Job: the rotating top of a drone's outrunner motor, joining shaft, magnet ring and propeller. Datum: shaft axis at the bell's top face; depths downward, in mm.

- Shaft: 8.04 diameter, pressed in from above, with a 12 mm head on the top face.
- Steel magnet ring: 73 bore, 76 outside, top edge at depth 4.5. Its magnets start at depth 7.
- Propeller hub: 16 wide, on the top face, two M3 screws at ±10.5.
- Bearing preload washer: pushes up at depth 7, 8.2 to 10.6 across.
- Fixed windings: reach depth 5 between radius 22 and 34.5. The motor's base reaches depth 7 inside that.

It turns at up to 3,600 rpm with 1.9 N m and 57 N of lift. The windings need cooling air. The ring must stay tight at −15 °C. Quantity: 800 a year.

Shaft bore and ring seat must run true to each other, so the bell is turned, then milled for its windows. 6061 keeps the spinning mass low.

The ring is pressed on a 73.07 mm spigot. Aluminium shrinks more than steel, so cold loosens it: from 20 to −15 °C the fit loses 35 × 11×10⁻⁶ × 73 = 0.03 mm. Of the 0.07 mm of grip, 0.04 mm remains. The spigot is 2.5 mm long and ends where the magnets begin.

The web is 3 mm thick over the windings, which leaves 2 mm of air. Toward the middle it thickens to 5.5 mm, for the hub's M3 threads. A small boss runs down to the washer and gives the shaft a 7 mm seat.

Six windows between radius 17 and 32.5 let air through. The 6 mm spokes between them share the torque: 1.9 N m at 17 mm is 19 N each.

The part in CadQuery (millimetres):

```python
"""Motor bell. z runs up the shaft axis; the top face, from which the depths count, is at z = 36.5."""

import math
import cadquery as cq

LEAD_IN = 0.4
RING_TIGHT = 0.07  # a steel ring on an aluminium spigot, tight down to -20 C
STATOR_Z = (21.5, 29.5)
BELL_R, RING_Z, RING_BORE, BELL_TOP = 38, (21, 32), 73, 36.5
BELL_INSIDE_R = RING_BORE / 2 - 1.5  # within the spigot of the flux ring
HUB_SCREW_X = 10.5


def polar(r, angles):
    return [(r * math.cos(math.radians(a)), r * math.sin(math.radians(a))) for a in angles]


def sector(inner, outer, spoke, count, r, start, end):
    """The window between two of count straight spokes, centred on +x."""
    inner_half, outer_half = (180 / count - math.degrees(math.asin(spoke / 2 / radius)) for radius in (inner, outer))
    inner_low, inner_high = polar(inner, (-inner_half, inner_half))
    outer_low, outer_high = polar(outer, (-outer_half, outer_half))
    return (
        cq.Workplane("XY")
        .workplane(offset=start)
        .moveTo(*inner_low)
        .lineTo(*outer_low)
        .threePointArc((outer, 0), outer_high)
        .lineTo(*inner_high)
        .threePointArc((inner, 0), inner_low)
        .close()
        .extrude(end - start)
        .edges("|Z")
        .fillet(r)
    )


BELL_SECTION = [
    (4, STATOR_Z[1]), (5.2, STATOR_Z[1]), (5.2, 31), (14, 31), (16.5, 33.5), (BELL_INSIDE_R, 33.5), (BELL_INSIDE_R, STATOR_Z[1]), ((RING_BORE + RING_TIGHT) / 2 - 0.3, STATOR_Z[1]),
    ((RING_BORE + RING_TIGHT) / 2, STATOR_Z[1] + 0.3), ((RING_BORE + RING_TIGHT) / 2, RING_Z[1]), (BELL_R, RING_Z[1]), (BELL_R, RING_Z[1] + 1.2), (35.5, BELL_TOP), (4 + LEAD_IN, BELL_TOP), (4, BELL_TOP - LEAD_IN)]
HUB_SCREWS = [(-HUB_SCREW_X, 0), (HUB_SCREW_X, 0)]

part = cq.Workplane("XZ").polyline(BELL_SECTION).close().revolve(360, (0, 0, 0), (0, 1, 0))

window = sector(17, 32.5, 6, 6, 3.2, STATOR_Z[1], BELL_TOP)
for angle in range(30, 360, 60):
    part = part.cut(window.rotate((0, 0, 0), (0, 0, 1), angle))

screw_holes = (
    cq.Workplane("XY")
    .workplane(offset=STATOR_Z[1])
    .pushPoints(HUB_SCREWS)
    .circle(3 / 2)
    .extrude(BELL_TOP - STATOR_Z[1])
)
result = part.cut(screw_holes)
```
